This cover closes the room at a servomotor's rear, where brake, encoder and plugs are serviced. It drops into a rebate 3.2 mm deep; from the axis, the rebate's corners in one quarter lie at (71.55, 46.55), (53.45, 46.55), (46.55, 53.45) and (46.55, 72.7) mm, mirrored in the others. M3 threads wait in its ledge at (±43.3, ±69.5). Inside the ledge the room's wall has corners at (69.5, 44.5), (52.6, 44.5), (44.5, 52.6), (44.5, 63.3) and (37.3, 70.5). A silicone ring, 6 mm high, seals against that wall and needs an upright support 2.8 mm inside it. Leads and encoder come within 3.5 mm of the ledge's plane. Spray and 40 °C air outside; 2,000 a year.

Plate and seal support belong in one piece, and their stepped outline would take long to mill, so I die-cast the cover in A380. Only the four 3.4 mm screw holes are drilled afterwards.

The plate is 3 mm thick, just below the rebate's edge, with 0.2 mm of play round it at the ledge. It seats on metal, so the screws cannot over-squeeze the seal.

A rim 6.5 mm high follows the room's wall at 2.8 mm distance and carries the ring. It is 3 mm thick at the plate and tapers to 2.3 mm for draft. It also stiffens the plate, which has only four screws. They lie outside the wall's line, so their holes never open into the sealed room. Within the rim the plate stays flat and keeps clear of leads and encoder. Small 0.5 mm fillets join rim and plate.

The model, in CadQuery:

```python
"""Rear cover."""

import math
import cadquery as cq

EDGE = 0.5
FRAME, FACE_W, TUBE_D, CORNER_R = 145, 95, 143.6, 1
REAR_AT, REAR_END = 271.5, 353
REAR_HEIGHT = 149
REAR_L = REAR_END - REAR_AT
DRAFT_OUT = 0.6
DRAFT_IN = 1.2
DRAFT_BOSS = 4
WALL = 4.5
ROOF = 5.5
FLOOR = 5
ROOM_R = 3
COLUMN_X = 43.3
COLUMN_Y = 69.5
COLUMN_D = 7
COVER_HOLE = 3.4
COVER_T, COVER_PLAY, LIP = 3, 0.2, 1.8  # the cover seats on metal
COVER_RIM_H, COVER_RIM_T, DRAFT_RIM = 6.5, 3, 2  # carries the gasket and stiffens the cover
COVER_GASKET_GAP = 2.8
REBATE = 3.2
LEDGE_AT = REAR_END - REBATE


def slope(degrees):
    return math.tan(math.radians(degrees))


def corners(x, y):
    return [(x, y), (-x, y), (-x, -y), (x, -y)]


def outline(points):
    """A closed outline; the third number rounds that corner."""
    sketch = cq.Sketch().polygon([p[:2] for p in points + points[:1]])
    for x, y, radius in points:
        sketch = sketch.reset().vertices(cq.selectors.NearestToPointSelector((x, y, 0))).fillet(radius)
    return sketch.reset()


def frame_corners(height=FRAME, grow=0.0, outer=CORNER_R, inner=CORNER_R):
    """The square with stepped corners, grown evenly all round."""
    a, b, w = FRAME / 2 + grow, height / 2 + grow, FACE_W / 2 + grow
    n = math.sqrt((TUBE_D / 2) ** 2 - (FACE_W / 2) ** 2) + grow * slope(22.5)
    quarter = [(a, w, outer), (n, w, inner), (w, n, inner), (w, b, outer)]
    half = quarter + [(-x, y, r) for x, y, r in reversed(quarter)]
    return half + [(-x, -y, r) for x, y, r in half]


def rebate_corners(grow=0.0):
    """Outline of the cover's rebate at its ledge."""
    rim = REAR_L * slope(DRAFT_OUT)
    return frame_corners(REAR_HEIGHT - 2 * rim, rim - LIP + grow, ROOM_R + grow, ROOM_R - grow)


def past_screws(points, distance):
    """An outline whose upper and lower corners are cut off, this far inside the cover's screws."""
    top, line = max(y for _, y, _ in points), COLUMN_X + COLUMN_Y - distance * math.sqrt(2)
    led = []
    for x, y, r in points:
        cut = [(x, math.copysign(line - abs(x), y), r), (math.copysign(line - top, x), y, r)]
        led += [(x, y, r)] if abs(y) < top else cut if x * y > 0 else cut[::-1]
    return led


def room_corners(grow=0.0):
    """Outline of the rear housing's room at its ledge."""
    room = (LEDGE_AT - REAR_AT - FLOOR) * slope(DRAFT_IN) + grow
    return past_screws(
        frame_corners(REAR_HEIGHT + 2 * (WALL - ROOF), room - WALL, max(ROOM_R + room, 2), ROOM_R - grow),
        COLUMN_D / 2 - grow,
    )


def draw_down(points, z, depth, draft):
    """An outline at z that narrows toward the front."""
    plane = cq.Plane(origin=(0, 0, z), xDir=(1, 0, 0), normal=(0, 0, -1))
    return cq.Workplane(plane).placeSketch(outline(points)).extrude(depth, taper=draft)


def cover_casting():
    """z = 0 lies on the ledge; it parts at the outer face."""
    inside = -COVER_GASKET_GAP - COVER_RIM_T + COVER_RIM_H * slope(DRAFT_BOSS)
    plate = draw_down(rebate_corners(COVER_T * slope(DRAFT_RIM) - COVER_PLAY), COVER_T, COVER_T, DRAFT_RIM)
    rim = draw_down(room_corners(-COVER_GASKET_GAP), 0, COVER_RIM_H, DRAFT_RIM)
    pocket = (
        cq.Workplane("XY", origin=(0, 0, -COVER_RIM_H))
        .placeSketch(outline(room_corners(inside)))
        .extrude(COVER_RIM_H, taper=DRAFT_BOSS)
    )
    casting = plate.union(rim).cut(pocket)
    floor = sorted(casting.faces("|Z").faces(">Z[1]").vals(), key=lambda f: f.Area())
    return casting.newObject(floor[-1].Edges() + floor[0].innerWires()[0].Edges()).fillet(EDGE)


result = (
    cover_casting()
    .faces(">Z")
    .workplane(origin=(0, 0, COVER_T))
    .pushPoints(corners(COLUMN_X, COLUMN_Y))
    .hole(COVER_HOLE)
)
```
